- Joins a cord ring to the wall of a small gilded case.
- Wall: brass sheet 0.61 mm thick, outside radius 26.7 mm, with a 2.15 mm hole at 5.3 mm above the table. The wall is straight from 3.4 to 6.9 mm above the table.
- Ring: 1.7 mm wire, 8.5 mm outside diameter, standing upright and pointing straight out. It has a butt seam that should be hidden and held.
- The ring's opening must stay free for a cord.
- Load: 50 N straight outward.
- The inside of the case is wiped with a cloth and holds loose wafers.
- 10,000 a year.

At the thin wall, a pull of 50 N should not hang on solder alone, so the neck passes through the wall and is riveted over inside, then silver-soldered. Its 2 mm spigot carries 50 / 3.14 = 16 MPa. The rivet's head is 3 mm across, wider than the hole, and its edge is rounded for the cloth.

Outside, a 3.6 mm foot covers the hole and sits almost wholly on the straight part of the wall. The neck tapers to 3 mm and stands 1.9 mm out.

A slot 1.8 mm wide takes the 1.7 mm wire with 0.05 mm for solder on each side. At 1.5 mm deep it holds the seam on three sides but stays below the inside of the ring, so the cord's opening is free. The slot is open outward, so the ring itself does hang on solder alone. The solder fills the narrow gap beside the wire over about 2.7 by 0.8 mm on each side, some 4 mm² in all, and carries 50 / 4 = 13 MPa in shear. Silver solder bears over 100 MPa.

It is cold headed from brass C260 wire of the spigot's size, with the slot struck in the same blow. That wastes almost no metal, and the brass is ductile enough to rivet.

CAD program (FreeCAD, mm):

```python
"""Ring neck, drawn as riveted.

The origin lies on the wall's outside, at the hole's centre. z points straight out of the case, and x, along the slot, stands upright.
"""

import math

import FreeCAD as App
import Part
from FreeCAD import Vector

BASE_T = 0.61
NECK_FOOT_D, NECK_D, NECK_L, NECK_RIM = 3.6, 3, 1.9, 0.3
SLOT_W, SLOT_DEPTH = 1.8, 1.5  # takes the ring's seam
SPIGOT_D = 2
RIVET_D, RIVET_H, RIVET_ROUND = 3, 0.6, 0.5  # the spigot's end, riveted over inside the wall
NECK_PROFILE = [(SPIGOT_D / 2, 0), (NECK_FOOT_D / 2, 0), (NECK_FOOT_D / 2, NECK_RIM), (NECK_D / 2, NECK_L), (0, NECK_L)]

spigot = BASE_T

round_x = RIVET_D / 2 - RIVET_ROUND
round_z = -spigot - RIVET_H + RIVET_ROUND
round_start = Vector(round_x, 0, -spigot - RIVET_H)
round_mid = Vector(round_x + RIVET_ROUND * math.sqrt(0.5), 0, round_z - RIVET_ROUND * math.sqrt(0.5))
round_end = Vector(RIVET_D / 2, 0, round_z)

rivet_round = Part.Arc(round_start, round_mid, round_end).toShape()
outline = Part.makePolygon(
    [round_end, Vector(RIVET_D / 2, 0, -spigot), Vector(SPIGOT_D / 2, 0, -spigot)]
    + [Vector(x, 0, z) for x, z in NECK_PROFILE]
    + [Vector(0, 0, -spigot - RIVET_H), round_start]
)
profile = Part.Face(Part.Wire([rivet_round] + outline.Edges))
neck = profile.revolve(Vector(0, 0, 0), Vector(0, 0, 1), 360)

slot = Part.makeBox(
    NECK_FOOT_D, SLOT_W, 2 * SLOT_DEPTH, Vector(-NECK_FOOT_D / 2, -SLOT_W / 2, NECK_L - SLOT_DEPTH)
)

result = neck.cut(slot)
Part.show(result)
```
